At the knee joint of a leg exerciser, a steel tube of 19 mm outside and 16.4 mm inside diameter holds two crosswise pins of 7.94 mm. This piece supports the pins inside the tube. Measured from the tube's end, the hinge pin is at 8 mm and the stop pin at 27 mm, parallel to each other. If the control fails, the stop pin is loaded with 2,700 N, 13 mm out from the tube's axis, and the hinge pin takes the opposite force. A sliding rod can come within 48 mm of the same tube end. One is needed per machine, 400 a year.

Without support, the stop pin would bear only on the tube's two 1.3 mm walls. The outer wall would take about 2,700 × 22 / 17.7 = 3,360 N on 10.3 mm², or about 325 MPa, close to the yield of S355. A solid core lets the pin bear over the full 19 mm, and the pressure falls to under 100 MPa.

The core is turned from S355 bar to 16.3 mm, which slides into the bore with 0.1 mm of play, and is welded in flush with the tube's end. That also closes the end. A 1 mm chamfer leads it in.

It is 36 mm long: 5 mm of steel beyond the stop pin's hole, and 12 mm clear of the sliding rod. Both 8 mm holes are finished in a jig after the core is welded, so they line up with the tube's own holes and the pins go straight through.

The part in FreeCAD (millimetres):

```python
"""Thigh core."""

import FreeCAD as App
import Part
from FreeCAD import Vector

TUBE_D = 19
END_DISC = (16.3, 2)
THIGH_TUBE = (-8, 205)
LEAD_IN = 1
PIN_SHANK = 8
PEG_R = 19
CORE_L = 36

core = Part.makeCylinder(END_DISC[0] / 2, CORE_L)
top_edges = [e for e in core.Edges if e.CenterOfMass.z > CORE_L - 0.01]
core = core.makeChamfer(LEAD_IN, top_edges)
for x in (0, PEG_R):
    start = Vector(-TUBE_D / 2, 0, x - THIGH_TUBE[0])
    core = core.cut(Part.makeCylinder(PIN_SHANK / 2, TUBE_D, start, Vector(1, 0, 0)))

result = core
Part.show(result)
```
